A delivery robot's goods stand in a plastic liner, and this part carries the liner between four uprights. Datum: robot's axis at the shelf's underside; y points rearward.

- Liner: flat floor 280 × 245, centred at (0, 24.5), held by four M3 screws from above at (±55, 24.5 ± 45). A moulding stub of under 12 in diameter sticks down at its centre.
- Side uprights: inner faces at x = ±185, M4 threads at y = ±6.5, 14 below the datum.
- Rear uprights: front faces at y = 158, M4 threads at x = ±73.5 and ±86.5, same height.
- Load: 100 N of goods, with jolts from door sills.
- Keep clear of the moving door: its back, with screw heads, at y = -105, its side brackets, with studs, at x = ±148 from there to y = -44, and its belts at x = ±163 to ±173, back to y = -20.
- Yearly need: 3,000.

The uprights offer vertical faces and the liner needs a level one, so one bent sheet joins them: 2 mm mild steel, laser-cut, flanged down and zinc plated.

The tray is 284 wide, which leaves 6 to the studs on the door's brackets. It can reach the side uprights only behind the belts, so an arm on each side starts at y = -14, 6 behind them. The arm is 34 wide near the upright and spreads to 74 at the tray. The goods lie nearer to the side uprights than to the rear ones, so each arm takes 100 × 133.5 / 158 / 2 = 42 N. On a 43 lever that bends the root with 42 × 43 / (74 × 2² / 6) = 37 MPa, which leaves room for jolts.

Front and rear flanges, 190 wide, stiffen the tray across. The rear one and the two side flanges take the eight M4 screws, in 5 mm holes that let the shelf settle.

The liner's M3 screws get clinch nuts, as 2 mm is too thin for a thread. A 12 mm hole clears the stub.

The part in CadQuery (millimetres):

```python
"""Cargo shelf. A tray turned down at front and rear, with an arm to each side upright that passes behind the belts."""

import cadquery as cq

SIDES = (-1, 1)
NUT_HOLE = {3: 4.2, 4: 5.4, 5: 6.4}  # for self-clinching nuts


def pattern(dx, dy, centre=(0, 0)):
    """Two or four points, dx and dy to each side of a centre."""
    return [(centre[0] + x, centre[1] + y) for y in sorted({-dy, dy}) for x in sorted({-dx, dx})]


SHEET = 2
CARGO_Z = 555
UPRIGHT_T = 10
UPRIGHT_X1 = 195
UPRIGHT_X0, REAR_UPRIGHT_X, REAR_UPRIGHT_Y0 = UPRIGHT_X1 - UPRIGHT_T, 80, 158
FLANGE_SCREW, FLANGE_SCREW_Z = 6.5, 541
CARGO_L = 245
CARGO_Y0 = -98
CARGO_MIDDLE = (0, CARGO_Y0 + CARGO_L / 2)
LINER_SCREWS = pattern(55, 45, CARGO_MIDDLE)


def bent(plane, start, end, drop, t):
    """The section of a sheet turned down at start and end, its outer faces, with an inner radius of one thickness."""
    return (
        plane.moveTo(start, drop)
        .vLineTo(-t)
        .tangentArcPoint((2 * t, 2 * t))
        .hLineTo(end - 2 * t)
        .tangentArcPoint((2 * t, -2 * t))
        .vLineTo(drop)
        .hLine(-t)
        .vLineTo(-t)
        .tangentArcPoint((-t, t))
        .hLineTo(start + 2 * t)
        .tangentArcPoint((-t, -t))
        .vLineTo(drop)
        .close()
    )


drop = -22
screw_z = FLANGE_SCREW_Z - CARGO_Z

outline = [(142, -90), (142, -14), (165, -14), (165, 20), (142, 60), (142, 115), (105, 148)]
tray = cq.Workplane("XY").polyline(outline + [(-x, y) for x, y in reversed(outline)]).close().extrude(SHEET)
arms = bent(cq.Workplane("XZ", origin=(0, 20, 0)), -UPRIGHT_X0, UPRIGHT_X0, drop, SHEET).extrude(34)
flanges = bent(
    cq.Workplane("YZ", origin=(-95, 0, 0)), CARGO_Y0 - SHEET / 2, REAR_UPRIGHT_Y0, drop, SHEET
).extrude(190)

side_screws = (
    cq.Workplane("YZ")
    .pushPoints(pattern(FLANGE_SCREW, 0, (0, screw_z)))
    .circle(5 / 2)
    .extrude(UPRIGHT_X1, both=True)
)
rear_screws = (
    cq.Workplane("XZ", origin=(0, REAR_UPRIGHT_Y0, 0))
    .pushPoints([p for s in SIDES for p in pattern(FLANGE_SCREW, 0, (s * REAR_UPRIGHT_X, screw_z))])
    .circle(5 / 2)
    .extrude(SHEET)
)
liner_screws = cq.Workplane("XY").pushPoints(LINER_SCREWS).circle(NUT_HOLE[3] / 2).extrude(SHEET)
sprue = cq.Workplane("XY").center(*CARGO_MIDDLE).circle(6).extrude(SHEET)  # clears the stub of the liner's sprue

result = (
    tray.union(arms)
    .union(flanges)
    .cut(side_screws)
    .cut(rear_screws)
    .cut(liner_screws)
    .cut(sprue)
)
```
